We need the piece that joins a robot's head to its turning neck; one a year.

Datum: the neck's upright axis at the top of its flange. The flange is 46 mm across, with three M4 threads on an 18 mm radius, one of them straight behind the axis. A spigot, 20 mm in diameter, stands 2 mm above it, and a cable comes up through its bore.

The front shell of the head has two posts, 14 mm wide, 38 mm to either side of the axis. Their rear faces are upright, 36 mm ahead of the axis, each with an M4 thread 13 mm above the datum. The screws go in from behind, while the back of the head is off.

The head weighs 1.5 kg. Somebody may push it with 50 N, 120 mm above the flange, from in front or behind. It should come off without disturbing the neck's bearings.

One face to meet is level and the other upright, so a single bend does it: 3 mm 5052-H32, laser-cut and folded to an L, 92 mm wide.

The level part lies on the flange. Its 20.3 mm hole drops over the spigot and centres the head, and three 4.5 mm holes take the screws. It runs 28 mm behind the axis, enough to cover the flange, with 20 mm rounded corners. The upright part stands against the two posts and has a 4.5 mm hole for each, 8 mm from its side and top edges.

A 50 N push makes 6 N m at the flange. Across the front screw holes and the spigot's hole 74 mm of sheet is left, with 110 mm³ of section, so that is about 55 MPa, which this alloy takes without a lasting bend. At the posts it is worse: each brings in 3 N m, which has spread over only some 22 mm of the upright part where the bend begins. That is 33 mm³ and about 90 MPa, and the alloy is sure to 160. Sheet of 2 mm, with its tighter bend, would have some 24 mm and 16 mm³ there, so about 190 MPa, and might stay bent after such a push. The posts' holes lie close to the bend, and are drilled after folding. With the back of the head off, two screws free the face and three the plate, and the neck stays as it is.

CAD program (CadQuery, mm):

```python
"""Head plate. Z is the neck's axis, the top of its flange lies at z = 1180, and the face looks to -Y."""

import math
import cadquery as cq

sin, cos = (lambda a, f=f: f(math.radians(a)) for f in (math.sin, math.cos))
CLEAR = {3: 3.4, 4: 4.5, 5: 5.5, 6: 6.6, 8: 9}  # ISO 273, medium
HEAD_POST_X, HEAD_POST_Y, HEAD_POST_Z = 38, -36, 1193
NECK_BEARING = (20, 42, 12)  # 6004
HEAD_PLATE_Z = 1180
HEAD_PLATE_T = 3  # 2 mm might stay bent at the posts after a push
HEAD_PLATE_HOLES = [(18 * cos(a), 18 * sin(a)) for a in (90, 210, 330)]

NECK_D = NECK_BEARING[0]

BACK = 28
TOP = HEAD_POST_Z + 8
WIDTH = 2 * HEAD_POST_X + 16
BEND_R = 2 * HEAD_PLATE_T  # outside
BEND_Y, BEND_Z = HEAD_POST_Y + BEND_R, HEAD_PLATE_Z + BEND_R

part = (
    cq.Workplane("YZ")
    .moveTo(HEAD_POST_Y, TOP)
    .lineTo(HEAD_POST_Y, BEND_Z)
    .tangentArcPoint((BEND_Y, HEAD_PLATE_Z), relative=False)
    .lineTo(BACK, HEAD_PLATE_Z)
    .lineTo(BACK, HEAD_PLATE_Z + HEAD_PLATE_T)
    .lineTo(BEND_Y, HEAD_PLATE_Z + HEAD_PLATE_T)
    .tangentArcPoint((HEAD_POST_Y + HEAD_PLATE_T, BEND_Z), relative=False)
    .lineTo(HEAD_POST_Y + HEAD_PLATE_T, TOP)
    .close()
    .extrude(WIDTH / 2, both=True)
    .edges("|Z")
    .edges(">Y")
    .fillet(20)
)

# neck and its flange screws
part = (
    part.copyWorkplane(cq.Workplane("XY", origin=(0, 0, HEAD_PLATE_Z + HEAD_PLATE_T)))
    .pushPoints([(0, 0)])
    .hole(NECK_D + 0.3)
    .pushPoints(HEAD_PLATE_HOLES)
    .hole(CLEAR[4])
)

# head posts
part = (
    part.copyWorkplane(cq.Workplane("XZ", origin=(0, HEAD_POST_Y, HEAD_POST_Z)))
    .pushPoints([(-HEAD_POST_X, 0), (HEAD_POST_X, 0)])
    .hole(CLEAR[4])
)

result = part
```
